- Joins a CO2 pressure vessel to the stand beneath it, leads its pressure to a bursting disc, and clamps that disc.
- Datum: the disc's seat in the stand, z up.
- Stand: M16×1.5 thread, open at z 23.5 and usable down to z 2.5. On the seat lie the 0.1 mm disc and a copper ring, 10.2×14×1 mm, to be crushed to 0.9 mm.
- Vessel: spot face at z 34.5, with a G1/4 port 15 mm deep, threaded for 12.9 mm. A bonded seal, 20.6 mm across and 2 mm thick, lies under the spot face.
- The disc bursts at 128 bar, 134 bar at most. The gas jet may then push the 15 kg dryer sideways with no more than about 50 N.
- Opening the door, without pressure, bends this joint with up to 15 N·m.
- Meets CO2, ethanol and acetone.
- Yearly need: 120.

Three jobs meet here: a sealed joint above, a clamp below, and a passage that tames the burst. One turned piece of 25 mm hexagon brass does them all.

The passage sets the thrust. A 2 mm throat gives about 1.25 × 12.8 × π/4 × 2² = 50 N; at 3 mm it would be 113 N, and the dryer would slide. The throat is 18.5 mm long, and a 3 mm bore below it spares drilling 2 mm through all 47.5 mm.

The 14 mm nose covers the copper ring and bears on nothing else. The hexagon stays 1 mm above the stand, so the clamp does not depend on turned lengths. At 30 N·m the pull is about 12 kN, against 13.4 × π/4 × 14² = 2.1 kN from pressure.

The upper G1/4 stud is 16 mm long and stops 1 mm short of the port's floor. Its 11.3 mm run-out groove is the weakest section in bending: 15,000/142 = 106 MPa.

CAD program (OpenSCAD, mm):

```openscad
/* Pillar top. z = 0 is the hexagon's upper face, 32.5 mm above the disc's seat, which is the brief's datum; z up. */

$fn = 96;

// Threads: [d, pitch]
G14 = [13.16, 1.337];  // ISO 228
M16 = [16, 1.5];
STUD_NOSE_D = 11.4;
STUD_NOSE_L = 2.5;
BASE_H = 24;
PILLAR_AF = 25;
PILLAR_CORNERS = 28;
PILLAR_L = 44.5;
HEX_L = 8;
HEX_GAP = 1;
DISC_Z = 21;
DISC_D = 14;
DISC_T = 0.1;
CLAMP_T = 0.9;
TOP_STUD_L = 16;
TOP_NOSE_L = 4;
RELIEF_D = 3;
THROAT_D = 2;
THROAT_L = 18.5;
SHOULDER_HEIGHT = BASE_H + PILLAR_L + HEX_GAP + HEX_L;  // the top is tightened to 30 Nm on the copper ring and disc; its hexagon stays clear of the body
TOP_NOSE_Z = BASE_H + DISC_Z + DISC_T + CLAMP_T - SHOULDER_HEIGHT;
eps = 0.01;

function round1(x) = round(10 * x) / 10;

function reversed(points) = [for (i = [len(points) - 1 : -1 : 0]) points[i]];

// The diameter of a male thread's relief and of its chamfered tip.
function root(thread) = round1(thread[0] - 1.4 * thread[1]);

// The outline of a male thread from its tip chamfer to its shoulder, with relief.
function stud(thread, tip, shoulder) =
    let (
        d = root(thread),
        dir = sign(shoulder - tip),
        end = shoulder - dir * max(round1(2 * thread[1]), 1.4)
    )
    [
        [thread[0], tip + dir * (thread[0] - d) / 2],
        [thread[0], end],
        [d, end],
        [d, shoulder]
    ];

// The outline of a cylinder with both edges chamfered.
function barrel(d, z0, z1, edge) =
    [[d - 2 * edge, z0], [d, z0 + edge], [d, z1 - edge], [d - 2 * edge, z1]];

// A G1/4 stud whose plain nose clears the run-out of a port's thread.
function port_stud(tip, shoulder) =
    let (end = tip + sign(shoulder - tip) * STUD_NOSE_L)
    concat([[STUD_NOSE_D, tip], [STUD_NOSE_D, end]], stud(G14, end, shoulder));

// Revolves an outline of [diameter, z] about z.
module turned(outline) {
    rotate_extrude()
        polygon(concat(
            [[0, outline[0][1]]],
            [for (p = outline) [p[0] / 2, p[1]]],
            [[0, outline[len(outline) - 1][1]]]
        ));
}

module rod(d, z0, z1) {
    translate([0, 0, z0])
        cylinder(d = d, h = z1 - z0);
}

// The waste around spanner flats on a turned piece; one of them faces +y.
module flats(across, sides, z0, z1) {
    translate([0, 0, z0 - eps])
        linear_extrude(height = z1 - z0 + 2 * eps)
            difference() {
                circle(r = across);
                rotate(90 + 180 / sides)
                    circle(r = across / 2 / cos(180 / sides), $fn = sides);
            }
}

PILLAR_TOP = concat(
    [[DISC_D, TOP_NOSE_Z], [DISC_D, TOP_NOSE_Z + TOP_NOSE_L]],
    stud(M16, TOP_NOSE_Z + TOP_NOSE_L, -HEX_L),
    barrel(PILLAR_CORNERS, -HEX_L, 0, 1),
    reversed(port_stud(TOP_STUD_L, 0))
);

difference() {
    turned(PILLAR_TOP);
    flats(PILLAR_AF, 6, -HEX_L, 0);
    rod(RELIEF_D, TOP_NOSE_Z - eps, TOP_STUD_L - THROAT_L);
    rod(THROAT_D, TOP_NOSE_Z - 2 * eps, TOP_STUD_L + eps);
}
```
